This plate divides a sealed hobby servo: motor and potentiometer hang below, gears stand above. Datum: middle of the case base, x toward the motor, z up; mm.
- Outline 40.5×20, R1, between a tube (z 21, opening 37.7×17.2) and a cover (z 24, opening 37.9×17.4). Corners cut along x+y=23.6 and 22.3.
- A 0.8 sealing cord on each face, 0.875 inside the outline.
- Tube saddles, 5 wide, run from the motor axis to both sides and the near end.
- Screws: four Ø2 at (±17.5, ±7.25).
- Motor, x 10.55: Ø15, front edge R1, face z 21, boss Ø4×1, M1.6 screws at y ±5; pinion Ø3.5 to z 25.
- Potentiometer, x −9.6: 10×10×6, bush Ø5×3, shaft Ø3.
- Output gear above it: bore Ø5.5, z 26.5 to 30.6, 60 N sideways at z 28.2.
- Ø1.5 pins: x 2 from z 20.7; x 11 from z 26.1.
- First gear, x 2: Ø14.6 from z 23.35. Second, x 11: Ø15.33 from z 25.1, hollow Ø6.6, hub from z 29.2.
- 100,000 yearly.

Every axis starts here, so one moulding in PA6-GF30 sets all their spacings.

The output post has a 5.43 mm journal, 0.07 mm under the gear's bore, and is bored to pilot the potentiometer on the same axis. At the plate, 60 N x 6 mm / 27 mm³ gives 13 MPa, low for this material.

The far pin stands almost over the motor pinion. A 5.9 mm tower bridges the pinion, open toward the first gear, and fits inside the second gear's hollow. Both pins press into blind 1.49 mm seats, 2.6 and 3 mm deep.

Grooves 0.6 mm deep squeeze the cords by 25%. The lips locate tube and cover; the lower one is parted for the saddles.

Two hooks hold the potentiometer up, and ribbed fences stop it turning. Steel passing down through windows in the plate forms the hooks' barbs, so the mould needs no slides.

CAD program (build123d, mm):

```python
"""Gear deck. Only its band shows."""

from collections import namedtuple
from math import radians, sqrt, tan
from build123d import *

LENGTH, WIDTH, CORNER_R = 40.5, 20, 1
Z_DECK = 21
Z_SEAM = 24
DRAFT = 0.5
ROOT_R = 0.4
SEAM_BEVEL = 0.1
OUTPUT_X = -9.6
MIDDLE_X = 2
FAR_X = MIDDLE_X + 9
MOTOR_X = MIDDLE_X + 8.55
COVER_WALL = 1.3
COVER_CORNER, COVER_PLAY = 22.3, 0.05  # x + y of the inner corner faces, and the play a side on the deck's lip
PIN_BOSS_D = 3.6
TUBE_WALL = 1.4
SADDLE_W = 5
LIP_PLAY, LIP_T, LIP_H, LIP_CORNER, LEAD_IN = 0.15, 0.8, 1, 23.1, 0.3
ROOM_L, ROOM_W = LENGTH - 2 * TUBE_WALL, WIDTH - 2 * TUBE_WALL
LIP_L, LIP_W = ROOM_L - 2 * LIP_PLAY, ROOM_W - 2 * LIP_PLAY
SCREW_INSET = 2.75
SCREW_CLEAR_D = 2.2
SCREWS = [(i * (LENGTH / 2 - SCREW_INSET), j * (WIDTH / 2 - SCREW_INSET)) for i in (-1, 1) for j in (-1, 1)]
GROOVE_W = 0.95
GROOVE_DEPTH = 0.6
GROOVE_INSET = COVER_WALL + COVER_PLAY - GROOVE_W / 2
Z_PLATE, PLATE_T = Z_DECK, 1.2
POST_FOOT_D, Z_POST_SHOULDER, POST_D, Z_POST, POST_BORE = 7, 26.4, 5.5, 30.2, 3.6
TOWER_D, Z_TOWER_CEILING, TOWER_ROOF, Z_TOWER = 5.9, 25.3, 1.2, 29.1
Z_MIDDLE_BOSS, SEAT_FLOOR, LOW_LIP_X, LOW_LIP_H = 23.3, 0.8, 8, 0.6
HOOK_W, HOOK_T, BARB, BARB_H, WINDOW_W, CATCH_PLAY = 3, 0.8, 0.45, 1.3, 1, 0.2
FENCE_L, FENCE_H, FENCE_RIB_PITCH, FENCE_GRIP = 6, 2.5, 4.5, 1.4
Toothing = namedtuple("Toothing", "module teeth shift addendum thinning pressure_angle")
WHEEL_1 = Toothing(0.3, 48, -0.6, 1, 0.1, 20)
PIN_SEAT_D = 1.49
Z_LONG_PIN = 20.7
Z_SHORT_PIN = Z_TOWER_CEILING + SEAT_FLOOR
POST_PLAY = 0.07
MOTOR_D = 15
MOTOR_L = 17
MOTOR_BOSS_D = 4
MOTOR_SCREW_CLEAR_D = 1.8
MOTOR_SCREW_Y = 5
POT_W, POT_H, POT_BUSH_D, POT_BUSH_L = 10, 6, 5, 3
SEAT_PLAY = 0.2
PILOT_PLAY = 0.04
HEADROOM = 0.4  # between what must not touch
CRUSH_R, CRUSH, CRUSH_LEAD = 0.3, 0.05, 0.7  # crush ribs take up a seat's play: radius, bite and length of lead-in
ON_BASE = (Align.CENTER, Align.CENTER, Align.MIN)
HANGING = (Align.CENTER, Align.CENTER, Align.MAX)


def level(z):
    return Plane.XY.offset(z)


def lean(height):
    """How far a drafted wall moves over that height."""
    return height * tan(radians(DRAFT))


def circles(builder, z, *diameters):
    """The round edges of those diameters at that height."""
    return [e for e in builder.edges().filter_by(GeomType.CIRCLE)
            if abs(e.center().Z - z) < 0.01 and any(abs(2 * e.radius - d) < 0.3 for d in diameters)]


def case_outline(z, inset=0):
    with BuildSketch(level(z)) as outline:
        RectangleRounded(LENGTH - 2 * inset, WIDTH - 2 * inset, CORNER_R - inset)
    return outline.sketch


def octagon(z, length, width, corner, inset=0):
    """A rectangle whose corners are cut off along x + y = corner, to pass inside the case screws."""
    x, y, corner = length / 2 - inset, width / 2 - inset, corner - inset * sqrt(2)
    with BuildSketch(level(z)) as outline:
        Rectangle(2 * x, 2 * y)
        chamfer(outline.vertices(), x + y - corner)
    return outline.sketch


def gasket_groove(z):
    with BuildSketch(level(z)) as groove:
        for inset, mode in ((GROOVE_INSET - GROOVE_W / 2, Mode.ADD), (GROOVE_INSET + GROOVE_W / 2, Mode.SUBTRACT)):
            RectangleRounded(LENGTH - 2 * inset, WIDTH - 2 * inset, SCREW_INSET - inset, mode=mode)
    return groove.sketch


def saddles(z, play=0):
    """Three bands from the motor's axis, to both sides and to the near end; the middle case's saddles lie in them."""
    with BuildSketch(level(z)) as bands:
        with Locations((MOTOR_X, 0)):
            Rectangle(SADDLE_W + 2 * play, WIDTH)
            Rectangle(LENGTH / 2 - MOTOR_X, SADDLE_W + 2 * play, align=(Align.MIN, Align.CENTER))
    return bands.sketch


def case_lip(z, height):
    """The lip that enters the middle case, up or down. It is parted for the saddles, so it goes in one way round only."""
    with BuildPart() as lip:
        extrude(octagon(z, LIP_L, LIP_W, LIP_CORNER), height)
        chamfer(lip.edges().group_by(Axis.Z)[-1 if height > 0 else 0], LEAD_IN)
        extrude(octagon(z, LIP_L, LIP_W, LIP_CORNER, LIP_T), height, mode=Mode.SUBTRACT)
        extrude(saddles(z, HEADROOM), height, mode=Mode.SUBTRACT)
    return lip.part


def crush_ribs(z, x, across, pitch, length):
    """Two pairs of hanging ribs with pointed ends, which face each other and bite into a part that measures "across" along x."""
    with BuildPart() as ribs:
        with Locations((x, 0, z)), GridLocations(across + 2 * (CRUSH_R - CRUSH), pitch, 2, 2):
            Cylinder(CRUSH_R, length, align=HANGING)
            with Locations((0, 0, -length)):
                Cone(CRUSH_R / 3, CRUSH_R, CRUSH_LEAD, align=HANGING)
    return ribs.part


def tip_radius(toothing):
    return toothing.module * (toothing.teeth / 2 + toothing.shift + toothing.addendum)


def hook_windows():
    """The steel that comes down through the deck to form the barbs of the potentiometer's hooks."""
    face, catch, top = (POT_W + SEAT_PLAY) / 2, Z_PLATE - POT_H - CATCH_PLAY, Z_PLATE + PLATE_T
    with BuildPart() as windows:
        with BuildSketch(level(catch)):
            with Locations((OUTPUT_X, face - WINDOW_W / 2), (OUTPUT_X, WINDOW_W / 2 - face)):
                Rectangle(HOOK_W + 0.2, WINDOW_W)
        extrude(amount=top - catch, taper=-DRAFT)
    return windows.part


def motor_seat():
    """The pilot for the motor's boss, with its lead-in, and the pinion's room above it."""
    seat = (MOTOR_BOSS_D + PILOT_PLAY) / 2
    with BuildPart() as room:
        with BuildSketch(Plane.XZ):
            with Locations((MOTOR_X, 0)):
                Polygon((0, Z_PLATE), (seat + LEAD_IN, Z_PLATE), (seat, Z_PLATE + LEAD_IN), (seat, Z_PLATE + PLATE_T),
                        (seat - lean(4), Z_TOWER_CEILING), (0, Z_TOWER_CEILING), align=None)
        revolve(axis=Axis((MOTOR_X, 0, 0), (0, 0, 1)))
    return room.part


plate_top, journal = Z_PLATE + PLATE_T, (POST_D - POST_PLAY) / 2
cover_room = (LENGTH - 2 * COVER_WALL, WIDTH - 2 * COVER_WALL, COVER_CORNER)
with BuildPart() as deck:
    # The band, with a gasket groove and a locating lip on each face; the upper lip is lower where it runs under gear 2
    extrude(case_outline(Z_DECK), Z_SEAM - Z_DECK, taper=DRAFT)
    chamfer(deck.edges().group_by(Axis.Z)[-1], SEAM_BEVEL)
    with BuildPart() as lip:
        extrude(octagon(Z_SEAM, *cover_room, COVER_PLAY), LIP_H)
        chamfer(lip.edges().group_by(Axis.Z)[-1], LEAD_IN)
        with Locations((LOW_LIP_X, 0, Z_SEAM + LOW_LIP_H)):
            Box(LENGTH, WIDTH, LIP_H, align=(Align.MIN, Align.CENTER, Align.MIN), mode=Mode.SUBTRACT)
    extrude(octagon(plate_top, *cover_room, COVER_PLAY + LIP_T), Z_SEAM + LIP_H - plate_top, mode=Mode.SUBTRACT)
    add(case_lip(Z_DECK, -LIP_H))
    extrude(gasket_groove(Z_DECK), GROOVE_DEPTH, mode=Mode.SUBTRACT)
    extrude(gasket_groove(Z_SEAM), -GROOVE_DEPTH, mode=Mode.SUBTRACT)

    # Output post: a shoulder and journal for the gear, bored to pilot the potentiometer on the same axis
    bush_top = Z_PLATE + POT_BUSH_L
    with BuildPart():
        with BuildSketch(Plane.XZ):
            with Locations((OUTPUT_X, 0)):
                Polygon((0, plate_top), (POST_FOOT_D / 2 + 2 * lean(5), plate_top), (POST_FOOT_D / 2, Z_POST_SHOULDER), (journal, Z_POST_SHOULDER),
                        (journal, Z_POST - LEAD_IN), (journal - LEAD_IN, Z_POST), (0, Z_POST), align=None)
        revolve(axis=Axis((OUTPUT_X, 0, 0), (0, 0, 1)))
    with BuildSketch(Plane.XZ):
        seat = (POT_BUSH_D + PILOT_PLAY) / 2
        with Locations((OUTPUT_X, 0)):
            Polygon((0, Z_PLATE), (seat + LEAD_IN, Z_PLATE), (seat, Z_PLATE + LEAD_IN), (seat, bush_top + SEAT_PLAY),
                    (POST_BORE / 2 + 2 * lean(5), bush_top + 1), (POST_BORE / 2, Z_POST), (0, Z_POST), align=None)
    revolve(axis=Axis((OUTPUT_X, 0, 0), (0, 0, 1)), mode=Mode.SUBTRACT)
    fillet(circles(deck, plate_top, POST_FOOT_D), ROOT_R)

    # Tower over the motor pinion: it carries the far pin and is open toward gear 1
    with BuildPart():
        tower_top = Z_TOWER_CEILING + TOWER_ROOF
        with Locations((FAR_X, 0, plate_top)):
            Cone(TOWER_D / 2 + 2 * lean(5), TOWER_D / 2, tower_top - plate_top, align=ON_BASE)
        with Locations((FAR_X, 0, tower_top)):
            Cylinder(PIN_BOSS_D / 2, Z_TOWER - tower_top, align=ON_BASE)
        with Locations((MIDDLE_X, 0, plate_top)):
            clear = tip_radius(WHEEL_1) + SEAT_PLAY
            Cone(clear, clear + lean(8), 8, align=ON_BASE, mode=Mode.SUBTRACT)
    add(motor_seat(), mode=Mode.SUBTRACT)
    with Locations((MOTOR_X, 0, plate_top)), GridLocations(0, 2 * MOTOR_SCREW_Y, 1, 2):
        Hole(MOTOR_SCREW_CLEAR_D / 2, PLATE_T)

    # Blind press seats for the pins, and screw holes. The middle pin's boss hangs below the plate, cut back for the motor
    with BuildPart():
        with Locations((MIDDLE_X, 0, Z_MIDDLE_BOSS)):
            Cylinder(PIN_BOSS_D / 2, Z_MIDDLE_BOSS - Z_LONG_PIN + SEAT_FLOOR, align=HANGING)
        with BuildPart(mode=Mode.SUBTRACT) as pocket:
            with Locations((MOTOR_X, 0, Z_PLATE)):
                Cylinder((MOTOR_D + SEAT_PLAY) / 2, MOTOR_L, align=HANGING)
            chamfer(pocket.edges().sort_by(Axis.Z)[-1], 0.6)
    for x, mouth, floor in ((MIDDLE_X, Z_MIDDLE_BOSS, Z_LONG_PIN), (FAR_X, Z_TOWER, Z_SHORT_PIN)):
        with Locations((x, 0, mouth)):
            CounterSinkHole(PIN_SEAT_D / 2, PIN_SEAT_D / 2 + 0.15, mouth - floor, 60)
    with BuildSketch(level(Z_SEAM)):
        with Locations(*SCREWS):
            Circle(SCREW_CLEAR_D / 2)
    extrude(amount=Z_DECK - Z_SEAM, mode=Mode.SUBTRACT)

    # Two ribbed fences clock the potentiometer without play, two hooks hold it up
    face, catch = (POT_W + SEAT_PLAY) / 2, Z_PLATE - POT_H - CATCH_PLAY
    with BuildPart() as fences:
        with Locations((OUTPUT_X, 0, Z_PLATE)), GridLocations(2 * face + LIP_T, 0, 2, 1):
            Box(LIP_T, FENCE_L, FENCE_H, align=HANGING)
        chamfer([e for e in fences.edges().filter_by(Axis.Y).group_by(Axis.Z)[0] if abs(e.center().X - OUTPUT_X) < face + 0.1], LEAD_IN)
        add(crush_ribs(Z_PLATE, OUTPUT_X, POT_W, FENCE_RIB_PITCH, FENCE_GRIP))
    with BuildPart():
        with BuildSketch(level(Z_PLATE)):
            with Locations((OUTPUT_X, face - BARB - 0.1)):
                Rectangle(HOOK_W, BARB + HOOK_T + 0.15, align=(Align.CENTER, Align.MIN))
        extrude(amount=catch - BARB_H - Z_PLATE, taper=DRAFT)
        with BuildSketch(Plane.YZ.offset(OUTPUT_X)):
            Polygon((face - 1, catch - BARB_H), (face + 0.2, catch - BARB_H), (face - BARB, catch - 0.3), (face - BARB, catch), (face - 1, catch), align=None)
        extrude(amount=HOOK_W, both=True, mode=Mode.SUBTRACT)
        mirror(about=Plane.XZ)
    add(hook_windows(), mode=Mode.SUBTRACT)

result = deck.part
```
